Inside a carton gripper this block holds two air jets that make the vacuum, under a cover with 38 mm of height. From the centre of its underside, two M4 screws pass down at x = ±19 mm, two 6 mm suction ports open below at x = ±9, each sealed by an 8 x 1.5 mm O-ring, and a valve at y = +18 feeds 6 bar air at x = 7, 17 mm up, inside a 25 x 1.5 mm O-ring centred at x = 0, held by M3 screws at x = 18, 28 mm up and x = -18, 6 mm up. On each line x = ±9, 17 mm up, a nozzle with a 10.03 mm seat presses in with its base at y = +14 and its tip at y = 0, a diffuser with the same seat fills y = -3 to -18 and blows toward -y, and 4,000 blocks are needed a year.

All the air paths are straight, so the block can be a piece of 6061 flat bar, 48 x 36 x 34 mm, sawn, bored and reamed.

Nozzle and diffuser share one 10 mm bore, reamed 32 mm deep from the outlet side. One tool makes both seats, so the jet points straight into its diffuser. The bore ends in a shoulder that sets the nozzle's depth, and a 5 mm hole leads on to the air supply.

On the valve side a shallow round pocket, 24 mm across, feeds both holes at once and saves cross drilling. Its O-ring lies in a step 1.2 mm deep, as do those of the suction ports, so each 1.5 mm cord is squeezed by a fifth.

The suction ports are 5 mm and meet the bores at the nozzle tips. Each M4 hole has 2.75 mm of metal on both sides, toward the bore and toward the outside.

The part in OpenSCAD (millimetres):

```openscad
// Ejector block.

$fn = 96;
eps = 0.3;

M3_PITCH = 0.5;
M4_CLEARANCE = 4.5;
BLOCK = [48, 36, 34];
JET_PITCH = 18;
JET_Z = 17;
JET_BORE = 10;
BLOCK_SCREWS = 38;
VALVE_SCREWS = [[18, 11], [-18, -11]];

JETS = [-JET_PITCH / 2, JET_PITCH / 2];
JET_DEPTH = BLOCK[1] - 4;

// Holes enter at z = 0 and go down along -z.
module counterbore_hole(r, bore_r, bore_depth, depth) {
    translate([0, 0, -depth])
        cylinder(r = r, h = depth + eps);
    translate([0, 0, -bore_depth])
        cylinder(r = bore_r, h = bore_depth + eps);
}

// A tapped hole with its tap drill and drill point.
module tapped(m, engaged, pitch) {
    d = m - pitch;
    depth = engaged + 4 * pitch;
    tap_depth = engaged + 2 * pitch;
    rotate_extrude()
        polygon([
            [0, eps],
            [m / 2, eps],
            [m / 2, -tap_depth],
            [d / 2, -tap_depth],
            [d / 2, -depth],
            [0, -depth - 0.3 * d]
        ]);
}

// The block stands on z = 0; air enters at +y and leaves at -y.
module block_holes() {
    for (x = [-BLOCK_SCREWS / 2, BLOCK_SCREWS / 2])
        translate([x, 0, -eps])
            cylinder(d = M4_CLEARANCE, h = BLOCK[2] + 2 * eps);
    for (p = VALVE_SCREWS)
        translate([p[0], BLOCK[1] / 2, JET_Z + p[1]])
            rotate([-90, 0, 0])
                tapped(3, 8, M3_PITCH);
}

difference() {
    translate([-BLOCK[0] / 2, -BLOCK[1] / 2, 0])
        cube(BLOCK);

    // nozzle bores
    for (x = JETS)
        translate([x, -BLOCK[1] / 2, JET_Z])
            rotate([90, 0, 0])
                counterbore_hole(2.5, JET_BORE / 2, JET_DEPTH, BLOCK[1] + eps);

    // the gallery that feeds both nozzles, and the seat of its O-ring
    translate([0, BLOCK[1] / 2, JET_Z])
        rotate([-90, 0, 0])
            counterbore_hole(12, 14, 1.2, 2.5);

    // suction ports
    for (x = JETS)
        translate([x, 0, 0])
            rotate([180, 0, 0])
                counterbore_hole(2.5, 5.5, 1.2, JET_Z);

    block_holes();
}
```
